- Lower of two plates that clamp a drone's four arms; its tail carries radio gear. Datum: frame centre, x right, y to the tail, mm.
- Arms: 7 thick, axes 41° from x. M3 screws at (±43.0, ±37.4) and (±29.7, ±19.2); board-stack screws at (±15.25, ±15.25).
- A key, 12 square and 8 thick, stands among the arm roots and must not hold the plates apart.
- M3 standoffs on the tail at (±13, 121).
- Screw heads above this plate at (±16.5, -34) and (±16.5, 43) need a driver from below.
- Video transmitter centred on y 73: 20 square M2 or 30.5 square M3. Receiver tray screws, 2.2 mm, at (±18.5, 101).
- Stay 8 clear of propeller discs of radius 127 at (±158.5, ±137.8).
- Each arm brings 5 N m, shared with the upper plate.
- Damp grass; 500 a year.

The plate needs many accurate holes in a flat outline, so it is routed in one set-up from 2.5 mm woven carbon fibre and epoxy laminate, with its weave along x and y.

Phenolic laminate would be too weak. Two arms bring 2 × 5 × cos 41° = 7.5 N m across the centreline, half of it to this plate. If the two plates bend separately, the 42 mm between the middle windows, thinned by the key's pocket, has a section modulus of about 35 mm³ and sees about 107 MPa. Phenolic laminate breaks at about 100 to 135 MPa and loses strength in the damp, so nothing would be left for a hard landing. The carbon laminate bears about 500 MPa. Even if this plate took the whole 7.5 N m, because it is stiffer than the upper one, it would see only about 215 MPa.

Carbon fibre conducts and screens radio waves, so the transmitter's bare joints must be held off the plate and the aerials led clear of it. Its dust is harmful and is drawn off at the router.

Four ears run out along the arms past the outer screws, and the plate is cut in between them to save mass. A pocket 1.1 mm deep takes the key. The key is 1 mm thicker than the arms, so the extra 0.1 mm lets the plates close on the arms; 1.4 mm of sheet stays under it.

Holes of 6.5 mm let a driver through to the hidden screw heads. The tail is 39 mm wide at the transmitter, which leaves about 2.6 mm outside the 30.5 mm pattern. It widens to 45 mm for the receiver screws and still clears the propeller discs by about 10 mm. Four rounded windows take out mass between the hole groups.

The model, in CadQuery:

```python
"""Bottom plate."""

import math
import cadquery as cq

M2_CLEAR, M25_CLEAR, M3_CLEAR = 2.2, 2.7, 3.2
FIT = 0.1  # play at the faces where arms and key butt
ARM_T = 7
BOTTOM_T = 2.5  # woven carbon fibre and epoxy laminate, weave along x and y
ARM_ANGLE = 41  # from the cross axis
EAR_U, EAR_W = 66, 17  # end of the plates' clamping ears
OUTER_SCREW, INNER_SCREW = (57, 0), (35, -5)
KEY_W = 12
KEY_R = 2.5
KEY_T = 8
KEY_POCKET = KEY_T - ARM_T + FIT  # its depth in the bottom plate: the plates close on the arms, never on the key
STACK_PITCH = 30.5  # flight stack, M3
POST_X, POST_YS = 16.5, (-34, 43)
TAIL_X, TAIL_Y = 13, 121
WAIST = (35, 17)
CROTCH = (26, 38)  # where an ear runs into nose or tail
BOTTOM_START = (20, -41)
TAIL_PLAN = [(19.5, 54, 8), (19.5, 94, 3), (22.5, 98, 2), (22.5, 121, 3), (16, 127, 3)]
VTX_Y, VTX_PITCHES = 73, ((20, M2_CLEAR), (30.5, M3_CLEAR))  # video transmitter
ACCESS_D = 6.5
WINDOW_R = 3
BOTTOM_WINDOWS = [(-28, 18, 14), (34, 18, 26), (VTX_Y, 13, 34), (113, 16, 12)]  # y, width, length
RECEIVER_Y = 101
RECEIVER_SCREW_X = 18.5


def on_arm(u, v, angle=ARM_ANGLE):
    """A point of the right rear arm in the frame's plan."""
    c, s = math.cos(math.radians(angle)), math.sin(math.radians(angle))
    return u * c - v * s, u * s + v * c


def pair(x, y):
    return [(x, y), (-x, y)]


def four(x, y):
    return pair(x, y) + pair(x, -y)


def both_sides(half):
    """A whole outline from its right half."""
    return half + [(-x, y, r) for x, y, r in reversed(half)]


def outline(corners, thickness):
    """A plate through corners given as x, y, radius."""
    body = cq.Workplane("XY").polyline([c[:2] for c in corners]).close().extrude(thickness)
    for x, y, r in corners:
        if r:
            body = body.edges(cq.selectors.NearestToPointSelector((x, y, thickness / 2))).fillet(r)
    return body


OUTER_SCREWS, INNER_SCREWS = four(*on_arm(*OUTER_SCREW)), four(*on_arm(*INNER_SCREW))
STACK_SCREWS = four(STACK_PITCH / 2, STACK_PITCH / 2)
POSTS = [p for y in POST_YS for p in pair(POST_X, y)]
TAIL_POSTS = pair(TAIL_X, TAIL_Y)
RECEIVER_SCREWS = pair(RECEIVER_SCREW_X, RECEIVER_Y)
REAR_EAR = [(*WAIST, 3), (*on_arm(EAR_U, -EAR_W / 2), 2), (*on_arm(EAR_U, EAR_W / 2), 2), (*CROTCH, 6)]
EARS = [(x, -y, r) for x, y, r in reversed(REAR_EAR)] + REAR_EAR

plate = outline(both_sides([(*BOTTOM_START, 3)] + EARS + TAIL_PLAN), BOTTOM_T)
for y, width, length in BOTTOM_WINDOWS:
    window = cq.Workplane("XY", origin=(0, y, 0)).rect(width, length).extrude(BOTTOM_T)
    plate = plate.cut(window.edges("|Z").fillet(WINDOW_R))
pocket = (
    cq.Workplane("XY", origin=(0, 0, BOTTOM_T))
    .rect(KEY_W + FIT, KEY_W + FIT)
    .extrude(-KEY_POCKET)
    .edges("|Z")
    .fillet(KEY_R)
)
plate = (
    plate.cut(pocket)
    .faces(">Z")
    .workplane(origin=(0, 0, 0))
    .pushPoints(OUTER_SCREWS + INNER_SCREWS + STACK_SCREWS + TAIL_POSTS)
    .hole(M3_CLEAR)
    .pushPoints(POSTS)  # a driver reaches the standoffs' lower screws
    .hole(ACCESS_D)
    .pushPoints(RECEIVER_SCREWS)
    .hole(M25_CLEAR)
)
for pitch, d in VTX_PITCHES:
    plate = plate.pushPoints([(x, VTX_Y + y) for x, y in four(pitch / 2, pitch / 2)]).hole(d)

result = plate
```
